In a two-head diaphragm pump, each rod carries the motion of a shared 4 mm throw to its own diaphragm, 1400 times a minute, and rocks 2.7° either way because only the diaphragm guides its outer end. Take the heads' common axis and the throw's centre as datum: the rod holds a 47 × 12 mm bearing that lies between 1 and 13 mm to one side of that axis, with the opposite rod's bearing on the other side and a counterweight turning 15 mm away, and on the axis itself, 71.35 mm out, it meets a 12 mm shim and takes 10.5 mm of an M6 stud. Vacuum pulls on the stud with up to 350 N, the metal may reach 60 °C, and 3,000 rods are needed a year.

The pull runs along the heads' axis, but the bearing sits beside it. That lets two identical rods share the throw, one turned over, so a single die serves. I die-cast them in A380, which keeps the moving mass low, then tumble, bore and tap them.

The bearing's middle is 7 mm off the axis, a couple of 350 N × 7 mm = 2.45 N·m. The shank is therefore a T-section whose flange widens and whose web deepens towards the eye.

The eye is bored to 46.963 mm, 0.037 mm under the bearing. Warmed by 40 K, aluminium outgrows steel by about 47 × 40 × 0.00001 = 0.019 mm, so some grip remains. A 1.2 mm lip stops the bearing on one side and three staked lugs hold it on the other. The eye ends 14.2 mm from the axis, 0.8 mm clear of the counterweight. The M6 thread is 14 mm deep, so the stud can't bottom.

CAD program (build123d, mm):

```python
"""Rod."""

from math import radians, tan
from build123d import *

UP = (Align.CENTER, Align.CENTER, Align.MIN)
DOWN = (Align.CENTER, Align.CENTER, Align.MAX)
CUT = Mode.SUBTRACT
DRAFT = 1
CASE_L = 172
END = CASE_L / 2
PILOT_H = 3
SEAT_X = END - PILOT_H
BEARING_D = 47
BEARING_W = 12
SPACER_T = 2
EYE_BORE = BEARING_D - 0.037
EYE_LEAD = 0.5
EYE_D, EYE_H, ROD_END_D, ROD_THREAD = 56, 14.2, 13, 14
SUPPORT_T, SHIM_T = 11, 0.5
DIAPHRAGM_T = 2
PINCH = 1.7
REACH = SEAT_X + PINCH / 2  # from the bearing to the middle of the diaphragm
ROD_L = REACH - DIAPHRAGM_T / 2 - SUPPORT_T - SHIM_T
STUD_D = 6


def round_corners(section, outline):
    for r, z, radius in (corner for corner in outline if len(corner) == 3):
        fillet(section.vertices().sort_by_distance((r, z))[0], radius)


def turned(*outline):
    """A solid of revolution about z from (radius, height) corners; a third number rounds the corner."""
    with BuildPart() as solid:
        with BuildSketch(Plane.XZ) as section:
            Polygon(*[corner[:2] for corner in outline], align=None)
            round_corners(section, outline)
        revolve(axis=Axis.Z)
    return solid.part


def tapered(d, start, end, draft=DRAFT):
    """A drafted round of diameter d at height start, narrowing toward end."""
    return turned((0, start), (d / 2, start), (d / 2 - abs(end - start) * tan(radians(draft)), end), (0, end))


def rod_lead_hole():
    return Plane.YZ * tapered(STUD_D - 1.3, ROD_L + 1, ROD_L - ROD_THREAD - 2, 1.5)


def rod_casting(stock=0):
    with BuildPart() as rod:
        add(tapered(EYE_D, 0, EYE_H, 2))
        with BuildSketch():  # flange of the T-section
            Polygon((20, -14), (ROD_L - 16, -5), (ROD_L - 16, 5), (20, 14), align=None)
        extrude(amount=3.5, taper=3)
        with BuildSketch(Plane.YZ.offset(20)):  # its web
            Trapezoid(5.5, EYE_H - 1, 87, align=(Align.CENTER, Align.MIN))
        with BuildSketch(Plane.YZ.offset(ROD_L - 12)):
            Trapezoid(5.5, 5.5, 87, align=(Align.CENTER, Align.MIN))
        loft()
        with Locations(Plane.YZ):
            add(turned((0, ROD_L - 24), (ROD_END_D / 2, ROD_L - 16), (ROD_END_D / 2, ROD_L + stock), (0, ROD_L + stock)))
        add(rod_lead_hole(), mode=CUT)
        add(tapered(EYE_BORE - 1, 0, BEARING_W, 2), mode=CUT)
        add(tapered(BEARING_D - 4, BEARING_W, EYE_H, 5), mode=CUT)
    return rod.part


def machined_rod():  # the eye lies beside the rod's axis, so two like rods share the throw
    with BuildPart() as rod:
        add(rod_casting())
        Cylinder(EYE_D / 2 + 2, SPACER_T / 2, align=UP, mode=CUT)
        Cylinder(EYE_BORE / 2, BEARING_W + SPACER_T / 2, align=UP, mode=CUT)
        add(tapered(EYE_BORE + 2 * EYE_LEAD, SPACER_T / 2, SPACER_T, 45), mode=CUT)
        with Locations(Plane.YZ.offset(ROD_L)):
            Hole(STUD_D / 2, ROD_THREAD)
    return rod.part


with BuildPart() as rod:
    add(machined_rod())
    with Locations((0, 0, SPACER_T / 2)), PolarLocations(EYE_BORE / 2 + 0.5, 3):
        Box(2.4, 3, 0.6, align=DOWN)

result = rod.part
```
